Four wheels in a forklift mast, three for chains and one for hoses, each turn on a pin that stands out from steel at least 25 mm thick with a 40 mm bore. The bearing is a double-row 30 × 72 × 30.2 mm, held by a standard 30 mm circlip, and the widest wheel reaches 10.9 mm past it toward the steel. At the lift's relief pressure the worst pin carries 28.7 kN in the bearing's middle; 400 are needed a year.

The widest wheel sets the layout. It reaches 10.9 mm behind the bearing, so I put the bearing's shoulder 12 mm out, which leaves 1.1 mm of air. The load then acts 27.1 mm from the steel.

With the full 28.7 kN that gives 778 N·m at the root. The pin is 40 mm thick there and sees 124 MPa. Where it steps down to the bearing's 30 mm the lever is only 15.1 mm, and the stress is 163 MPa. As plain bending, both sit well inside S355, which I prefer to a harder steel because the pin is welded into its bore. But a sharp inner corner at that step would raise the 163 MPa there about threefold or more, past yield, and repeated lifts could start a crack. So that corner has a radius of 1 mm, the most that the bearing's own corner clears: the peak is then about 2.35 × 163 = 383 MPa at relief pressure. That is still over the 345 MPa at which this steel yields, but only in the skin of the corner, and only when the relief valve opens. The rated 1600 kg are 1050 less than the valve lets the truck lift, and put 28.7 − 10.3 = 18.4 kN on the pin: 105 MPa in plain bending and about 2.35 × 105 = 247 MPa in the corner, well under yield.

The seat is 25 mm long and turned 0.05 mm under the bore, so it slides in and stands square before welding. Beyond the bearing there is a groove of 28.6 mm for the circlip, outside the loaded length, so its sharp corners don't matter. One pin serves all four places.

The part in CadQuery (millimetres):

```python
"""Pulley pin. Welded in below z = 0."""

import cadquery as cq

STUB_D = 40
PULLEY_BEARING = (30, 72, 30.2)
PIN_SEAT, PIN_STAND = 25, 12

seat = PULLEY_BEARING[2]

d, end = PULLEY_BEARING[0], PIN_STAND + seat

pin = (
    cq.Workplane("XZ")
    .moveTo(0, -PIN_SEAT)
    .lineTo((STUB_D - 2) / 2, -PIN_SEAT)
    .lineTo((STUB_D - 0.05) / 2, 1 - PIN_SEAT)
    .lineTo((STUB_D - 0.05) / 2, PIN_STAND)
    .lineTo(d / 2 + 1, PIN_STAND)
    .tangentArcPoint((-1, 1))  # the bearing's corner clears the step's radius
    .lineTo(d / 2, end + 4)
    .lineTo((d - 2) / 2, end + 5)
    .lineTo(0, end + 5)
    .close()
    .revolve(360, (0, 0), (0, 1))
)

groove = cq.Workplane("XY", origin=(0, 0, end)).circle(d / 2).circle(28.6 / 2).extrude(1.6)

result = pin.cut(groove)
```
